Design the 600 mm track of a motorised camera slider; it is also the slider's backbone. Datum: centre of the track, x along, y across, z up.

- Four rollers guide a carriage on the long edges. Their upright axes lie at y = ±32. Each has a round groove of radius 4.6 at z = 0, with a root radius of 8.
- A screw head under the carriage passes over the middle at z = 8. The roller screws reach down to z = -5.4 and must clear a flat tripod platform that bears on the track's underside.
- An end plate at each end brings two M5 screws, at y = ±19.5, z = 0, which enter 11 mm.
- Tripods attach on y = 0, from either side: 3/8-16 at x = -279, -7.5 and 279; 1/4-20 at x = -259, 7.5 and 259.
- The load is 32 N, up to 256 from the middle, on feet 608 apart or on one central tripod. Dip: 1 mm at most.

Keep it under 0.7 kg. We need 1,500 a year.

The section is the same all along, so it is extruded in 6063, sawn, tapped and anodised.

Each edge is a round bead, 9 mm across, centred at y = ±19.5. It reaches y = ±24, where the roller's root runs, and its 4.5 radius sits in the 4.6 groove. The end screws lie on the same centres, so each bead is extruded with a 4.2 bore and only needs tapping, 13 deep.

The web is 30 wide and 12 thick. Its underside at z = -6 lies 0.6 below the roller screws, and its top stays 2 below the passing screw head. Two hollows of 5.5 x 7.5 save about 0.13 kg. They leave a solid core 14.5 wide, with 2.5 of wall beside the 3/8-16 threads.

The second moment of area is about 4,400 mm⁴. With the load 256 out from a central tripod, the dip is 32 x 256³ / (3 x 69,000 x 4,400) = 0.6 mm. The rail weighs about 0.61 kg.

CAD program (CadQuery, mm):

```python
"""Rail."""

import cadquery as cq

M5 = (5, 0.8, 4.2, 5.5)
UNC_QUARTER = (6.35, 1.27, 5.1, 6.6)  # 1/4-20 UNC tripod thread, ISO 1222
UNC_THREE_EIGHTHS = (9.525, 1.5875, 8, 10)  # 3/8-16 UNC tripod thread, ISO 1222
LEAD_IN = 0.3
RAIL_LENGTH, RAIL_THICK, WEB_WIDTH, WEB_CHAMFER = 600, 12, 30, 1
BEAD_D, BEAD_Y, NECK_THICK, NECK_R = 9, 19.5, 6, 0.5
TOP_GROOVE_WIDTH, GROOVE_DEPTH = 1.2, 0.5
UNDER_GROOVES = ((6.5, 1), (10, 2))  # place and width
VOID_Y, VOID_WIDTH, VOID_HEIGHT, VOID_R = 10, 5.5, 7.5, 1.5
RAIL_TAP_DEPTH = 13
MOUNT_INSET, MOUNT_PITCH, MIDDLE_PITCH = 20, 20, 15
SEAT_DEPTH = 1
END_INNER_X = RAIL_LENGTH / 2 - SEAT_DEPTH
RAIL_MOUNTS = {
    UNC_THREE_EIGHTHS: (MOUNT_INSET - END_INNER_X, -MIDDLE_PITCH / 2, END_INNER_X - MOUNT_INSET),
    UNC_QUARTER: (MOUNT_INSET + MOUNT_PITCH - END_INNER_X, MIDDLE_PITCH / 2, END_INNER_X - MOUNT_INSET - MOUNT_PITCH),
}


def led_holes(body, plane, points, d, depth):
    """Holes with a lead-in chamfer."""
    return (
        body.copyWorkplane(cq.Workplane(plane))
        .pushPoints(points)
        .cskHole(d, d + 2 * LEAD_IN, 90, depth)
    )


def rail_end():
    return cq.Workplane("YZ", origin=(-RAIL_LENGTH / 2, 0, 0))


beads = rail_end().pushPoints([(-BEAD_Y, 0), (BEAD_Y, 0)]).circle(BEAD_D / 2).extrude(RAIL_LENGTH)
bores = rail_end().pushPoints([(-BEAD_Y, 0), (BEAD_Y, 0)]).circle(M5[2] / 2).extrude(RAIL_LENGTH)
voids = (
    rail_end()
    .pushPoints([(-VOID_Y, 0), (VOID_Y, 0)])
    .rect(VOID_WIDTH, VOID_HEIGHT)
    .extrude(RAIL_LENGTH)
    .edges("|X")
    .fillet(VOID_R)
)

rail = (
    cq.Workplane("XY")
    .box(RAIL_LENGTH, WEB_WIDTH, RAIL_THICK)
    .edges("|X")
    .chamfer(WEB_CHAMFER)
    .union(cq.Workplane("XY").box(RAIL_LENGTH, 2 * BEAD_Y, NECK_THICK))
    .union(beads)
    .edges("|X")
    .filter(lambda e: abs(abs(e.Center().z) - NECK_THICK / 2) < 0.01)
    .fillet(NECK_R)
    .cut(bores)
    .cut(voids)
)

rail = rail.cut(
    rail_end().center(0, RAIL_THICK / 2).rect(TOP_GROOVE_WIDTH, 2 * GROOVE_DEPTH).extrude(RAIL_LENGTH)
)
for y, width in UNDER_GROOVES:
    rail = rail.cut(
        rail_end()
        .pushPoints([(-y, -RAIL_THICK / 2), (y, -RAIL_THICK / 2)])
        .rect(width, 2 * GROOVE_DEPTH)
        .extrude(RAIL_LENGTH)
    )

for thread, places in RAIL_MOUNTS.items():
    for side in (1, -1):
        face = cq.Plane((0, 0, side * RAIL_THICK / 2), (1, 0, 0), (0, 0, side))
        rail = led_holes(rail, face, [(x, 0) for x in places], thread[0], RAIL_THICK)

for end in (-1, 1):
    face = cq.Plane((end * RAIL_LENGTH / 2, 0, 0), (0, 1, 0), (end, 0, 0))
    rail = led_holes(rail, face, [(-BEAD_Y, 0), (BEAD_Y, 0)], M5[0], RAIL_TAP_DEPTH)

result = rail
```
